An 80 L hydraulic oil tank has a hand hole in its rear wall for yearly cleaning. Design its lid.

- The hole is 190 mm square with 15 mm corner radii. Its centre is the datum.
- Eight M8 threads surround it, at the corners and mid-sides of a 216 mm square. They run right through the 10 mm wall into the oil.
- A 2 mm nitrile gasket, cut to suit the lid, goes between.
- The tank is vented, so there is only the head of oil, under 0.3 m.
- A drain plug and the tank's top edge limit the lid to 145 mm from the centre on every side.
- It must stay oil-tight after being opened many times, using hand tools. 300 a year.

Oil pressure hardly matters here: 0.3 m of head on the hole pushes with about 100 N. What the lid must do is squeeze a soft gasket evenly between screws 108 mm apart, and that takes stiffness. I use flat S235 plate, 8 mm thick, laser-cut, tumbled and painted.

It is 240 mm square with 10 mm corners. That leaves 7.5 mm of plate outside the 9 mm screw holes and 8.5 mm of gasket between the holes and the opening, and it stays 25 mm inside the room allowed.

Because the threads run into the oil, each screw needs a bonded sealing washer under its head. The holes are left plain, with no countersink, to give those washers a flat seat.

The lid weighs about 3.6 kg, easy to hold in one hand while starting the first screw.

The model, in build123d:

```python
"""Cleanout cover."""

from build123d import *

UP = (0, 0, 1)
CUT = Mode.SUBTRACT
LOW = (Align.CENTER, Align.CENTER, Align.MIN)
CLEAR = {4: 4.5, 5: 5.5, 6: 6.6, 8: 9, 10: 11, 12: 13.5, 16: 17.5, 20: 22}  # ISO 273


def block(x, y, z, r=0, edge=0, mode=Mode.ADD):
    """A box between these bounds; r rounds its upright edges, edge breaks all of them."""
    with BuildPart(mode=Mode.PRIVATE) as box:
        with Locations((sum(x) / 2, sum(y) / 2, sum(z) / 2)):
            Box(*[abs(b - a) for a, b in (x, y, z)])
        if r:
            fillet(box.edges().filter_by(Axis.Z), r)
        if edge:
            chamfer(box.edges(), edge)
    add(box.part, mode=mode)


def both(half):
    return -half, half


def boss(places, way, d, length, mode=Mode.ADD):
    with Locations(*[Plane(p, z_dir=way) for p in places]):
        Cylinder(d / 2, length, align=LOW, mode=mode)


def drill(places, way, *steps):
    """Holes of steps (diameter, depth) from their mouths."""
    for d, depth in steps:
        boss(places, way, d, depth, CUT)


COVER_W = 240
COVER_T = 8
CLEANOUT_SCREWS = [(108 * u, 108 * v, 0) for v in (-1, 0, 1) for u in (-1, 0, 1) if u or v]

with BuildPart() as cover:
    block(both(COVER_W / 2), both(COVER_W / 2), (0, COVER_T), 10)
    drill(CLEANOUT_SCREWS, UP, (CLEAR[8], COVER_T))

result = cover.part
```
